Under each hatch of a robot's deck, something has to hold electronics above two upright motors. I'd like one design for both places, 120 a year: one carries the computer, the other two circuit boards.

Zero is the top of four rubber mounts, in their middle. Their M4 studs stand at x ±119, y ±35. The motors' ends are 54 mm round, at x ±47, y 5 off the middle, and rise to 32.5 above zero. The deck's skin is 95.5 above zero.

The computer is 50 high, weighs 0.75 kg, gives off up to 30 W and has M4 screws at x ±71, y ±30. The boards need M3 screws at x -87 and 13, and at x 23 and 87, all at y ±39; they stand 8 mm clear of your surface, on standoffs 10 mm long that start flush with its underside. Computer and boards are fitted from above through the hatch. Other units begin at x -156. The air inside is filtered but humid.

Height is the tight point: the motors end at 32.5 mm, and the 50 mm computer must stay under 95.5. A bridge 40 mm high in 2 mm sheet has its underside at 38, so 5.5 mm is left over the motors and 5.5 over the computer.

It is 5052 aluminium, laser-cut with four bends. The metal is left bright, as it spreads the computer's heat and does not rust. The bridge is 216 mm wide and 100 long, with 20 mm feet turned outward onto the rubber mounts. Both motors stand between its legs.

Every tray gets both hole patterns: four for pressed-in M4 nuts and eight for M3 standoffs. One blank then serves both places, and only the pressed-in parts differ. All screws go in from above.

The model, in build123d:

```python
"""Electronics tray. A bridge over two wheel motors, right under a hatch; one carries the computer, the other the boards. Origin: under its feet."""

import itertools
from build123d import *

CLEAR = {3: 3.4, 4: 4.5, 5: 5.5, 6: 6.6, 8: 9}  # ISO 273 clearance holes
CLINCH, CLINCH_STANDOFF = {4: 5.4, 5: 6.4, 6: 8.7}, {3: 4.2, 4: 7.1}  # holes for self-clinching nuts and standoffs
TRAY_W = 216
TRAY_L = 100
TRAY_H = 40
TRAY_T = 2
TRAY_FOOT = 20
DAMPER_AT = (119, 35)
COMPUTER_SCREW = (71, 30)
BOARD_EDGE = 4
POWER_X, POWER_SIZE, CONTROL_X, CONTROL_SIZE = -37, (108, 86), 55, (72, 86)
Y = Vector(0, 1, 0)
Z = Vector(0, 0, 1)
BOTH = (-1, 1)
UNDER = (Align.CENTER, Align.CENTER, Align.MAX)


def seat(point, way=Z, along=None):
    """A place whose z axis points the given way."""
    return Plane(point, x_dir=along, z_dir=way).location


def seats(points, way=Z):
    return [seat(p, way) for p in points]


def corners(x, y, z=0, about=(0, 0)):
    return [(about[0] + i * x, about[1] + j * y, z) for i in BOTH for j in BOTH]


def front(y):
    """A sketch plane across the robot, with x and z as its axes; it extrudes toward -y."""
    return Plane.XZ.offset(-y)


def drill(d, depth, points, way=Z):
    """Holes into the face that looks the given way."""
    with Locations(*seats(points, way)):
        Cylinder(d / 2, depth, align=UNDER, mode=Mode.SUBTRACT)


def strip(points, t):
    """Section of bent sheet. The points run along one face, the metal lies to their left, and inside radii are t."""
    face = [Vector(p) for p in points]
    ways = [(b - a).normalized() for a, b in itertools.pairwise(face)]
    lefts = [Z.cross(way) for way in ways]
    other = [p + (a + b) * (t / (1 + a.dot(b))) for p, a, b in zip(face, [lefts[0], *lefts], [*lefts, lefts[-1]])]
    outside = [a.cross(b).Z > 0 for a, b in itertools.pairwise(ways)]
    with BuildSketch(mode=Mode.PRIVATE) as section:
        with BuildLine():
            FilletPolyline(*face, radius=[2 * t if out else t for out in outside])
            FilletPolyline(*other, radius=[t if out else 2 * t for out in outside])
            Line(face[0], other[0])
            Line(face[-1], other[-1])
        make_face()
    return section.sketch


def board_holes(size, about=(0, 0), z=0):
    return corners(size[0] / 2 - BOARD_EDGE, size[1] / 2 - BOARD_EDGE, z, about)


t, leg = TRAY_T, TRAY_W / 2
with BuildPart() as tray:
    section = strip([(leg + TRAY_FOOT, t), (leg, t), (leg, TRAY_H), (-leg, TRAY_H), (-leg, t), (-leg - TRAY_FOOT, t)], t)
    extrude(front(TRAY_L / 2) * section, amount=TRAY_L, dir=-Y)
    drill(CLEAR[4], t, corners(*DAMPER_AT, t))
    drill(CLINCH[4], t, corners(*COMPUTER_SCREW, TRAY_H))
    drill(CLINCH_STANDOFF[3], t, board_holes(POWER_SIZE, (POWER_X, 0), TRAY_H) + board_holes(CONTROL_SIZE, (CONTROL_X, 0), TRAY_H))

result = tray.part
```
